- Joins a tonearm's carbon tube to its metal inner end and lets the tube be rotated to set the stylus upright.
- Datum: the arm's tilt axis; distances run forward along the arm.
- The inner end finishes at 38 mm, with an M10 x 0.75 hole 11.5 mm deep. A 5.5 mm thick lock nut bears on that face.
- The tube, 11 mm outside and 9 mm inside, starts at 51 mm.
- Four wires of 0.3 mm pass through the middle.
- At 58 mm a parking rest takes a 14 mm round and holds it by a small magnet.
- Adjustment: 10° either way. Handling load: 10 N sideways at 239 mm.
- Dry room air; 200 a year.

The rest's magnet decides the material: ferritic stainless 430 is attracted and needs no plating. The piece is turned.

A 14 mm body runs from 44 to 66 mm, so the magnet at 58 mm meets its steel wall with room on both sides. The tube is glued 15 mm deep in an 11.1 mm socket, leaving a 1.45 mm wall.

The M10 x 0.75 thread reaches 16 mm back from the body. That passes the nut and leaves 10 mm in the inner end. Turning it 10° moves the tube only 0.02 mm lengthwise, so alignment is not disturbed.

A 6 mm bore carries the wires. The weakest section is the 9 mm neck behind the body: 10 N at 195 mm gives 1,950 / 57 = 34 MPa, well within the steel's strength.

The part in FreeCAD (millimetres):

```python
"""Collar. Z runs forward along the arm; z = 0 is the back of the 14 mm body, 44 mm ahead of the tilt axis."""

import FreeCAD as App
import Part
from FreeCAD import Vector

COLLAR_D = 14
COLLAR_START = 44
COLLAR_END = 66
COLLAR_THREAD = 16
TUBE_D = 11
TUBE_START = 51

long, floor = COLLAR_END - COLLAR_START, TUBE_START - COLLAR_START

# turns on its M10 x 0.75 to set the azimuth; of ferritic steel, for the rest's magnet
collar = Part.makeCylinder(COLLAR_D / 2, long)
collar = collar.makeChamfer(0.3, [e for e in collar.Edges if isinstance(e.Curve, Part.Circle)])

# thread and its relief
relief = Part.makeCylinder(9 / 2, 1.5, Vector(0, 0, -1.5))
thread = Part.makeCylinder(10 / 2, COLLAR_THREAD - 1.5, Vector(0, 0, -COLLAR_THREAD))
thread = thread.makeChamfer(0.6, [e for e in thread.Edges if e.BoundBox.ZMax < -COLLAR_THREAD + 0.1])
collar = collar.multiFuse([relief, thread])

# seat of the tube, and the bore through its floor
seat = Part.makeCylinder((TUBE_D + 0.1) / 2, long - floor, Vector(0, 0, floor))
bore = Part.makeCylinder(6 / 2, COLLAR_THREAD + long, Vector(0, 0, -COLLAR_THREAD))
collar = collar.cut(seat).cut(bore).removeSplitter()

result = collar
Part.show(result)
```
